- The idle-side bearing of a rocking laser scanner, through which its leads leave.
- Datum: outer face of the scanner's cradle; distances run away from the scanner.
- Cradle: 16 bore, two M3 screws at 13 either side of the axis, reaching 6 past the datum.
- Fixed aluminium bracket: bore 22, from 7 to 15.
- The base under it ends at 19; the leads should leave beyond that.
- Two leads pass through, the larger plug 14.2 across its corners. The plugs can't be taken off.
- Motion: ±50° at up to 60°/s, with less than 5 N on the bearing.
- No grease, as dust and fine sand would stick to it.
- Two a year.

The plug sets the size. It needs a 16 mm bore, and the bracket offers 22 mm, which leaves no room for a rolling bearing. With under 5 N and slow rocking none is needed: acetal slides dry on aluminium.

It is turned from rod. The journal is 21.7 mm, so it has 0.3 mm of play in the bracket and a wall of 2.85 mm round the leads. Play of this size does no harm on the idle side, and it forgives a small error between the two brackets.

A flange of 34 x 6 mm carries two M3 threads for the cradle's screws. It stops 1 mm short of the bracket, so it doesn't rub. The tube runs on to 48 mm, well past the end of the base, and the leads bend out in the open. A 2 mm chamfer helps it into its bore. On a sharp edge at that end of the tube's own bore the leads would chafe as the scanner rocks, so this edge is rounded to 0.5 mm; the chamfer leaves 0.85 mm of end face for it.

The model, in build123d:

```python
"""Cable axle."""

from build123d import *

PITCH = {2: 0.4, 2.5: 0.45, 3: 0.5, 4: 0.7, 5: 0.8, 6: 1}
LEAD = 0.5  # lead-in chamfer
YOKE_SCREW_Y = 13
YOKE_BORE = 16
YOKE_FLANGE_D = 34
YOKE_FLANGE_T = 6
AXLE_D = 21.7
AXLE_L = 48
BORE_ROUND = 0.5  # on the bore's edge at the free end, where the leads bend out
HIGH = (Align.CENTER, Align.CENTER, Align.MAX)
DOWN = (0, 0, -1)


def facing(at, normal, x_dir=None):
    """A place on a face: z points out of the material."""
    return Location(Plane(origin=at, z_dir=normal, x_dir=x_dir))


def drill(points, normal, d, depth):
    with Locations(*[facing(p, normal) for p in points]):
        Cylinder(d / 2, depth, align=HIGH, mode=Mode.SUBTRACT)


def tap(points, normal, d, depth):
    """A thread to this depth, with its tap drill three pitches deeper. Here both go right through the flange."""
    drill(points, normal, d, depth)
    drill(points, normal, d - PITCH[d], depth + 3 * PITCH[d])


def steps(*rows):
    """The (radius, z) line of a turned surface with z rising. Rows are (diameter, from z, to z) and, where the corners are broken, their two chamfers: negative in a bore."""
    line = []
    for d, start, end, *broken in rows:
        first, last = broken or (0, 0)
        line += [(d / 2 - first, start), (d / 2, start + abs(first))] if first else [(d / 2, start)]
        line += [(d / 2, end - abs(last)), (d / 2 - last, end)] if last else [(d / 2, end)]
    return line


def half_section(outside, inside=None):
    inside = inside or [(0, outside[0][1]), (0, outside[-1][1])]
    with BuildSketch(Plane.XZ) as sketch:
        Polygon(*outside, *inside[::-1], align=None)
    return sketch.sketch


YOKE_HOLES = [(0, s * YOKE_SCREW_Y, 0) for s in (-1, 1)]
CABLE_AXLE = (steps((YOKE_FLANGE_D, 0, YOKE_FLANGE_T, LEAD, LEAD), (AXLE_D, YOKE_FLANGE_T, AXLE_L, 0, 2)), steps((YOKE_BORE, 0, AXLE_L)))

with BuildPart() as axle:
    revolve(half_section(*CABLE_AXLE), Axis.Z)
    fillet(axle.edges().group_by(Axis.Z)[-1].sort_by(SortBy.RADIUS)[0], BORE_ROUND)
    tap(YOKE_HOLES, DOWN, 3, YOKE_FLANGE_T)

result = axle.part
```
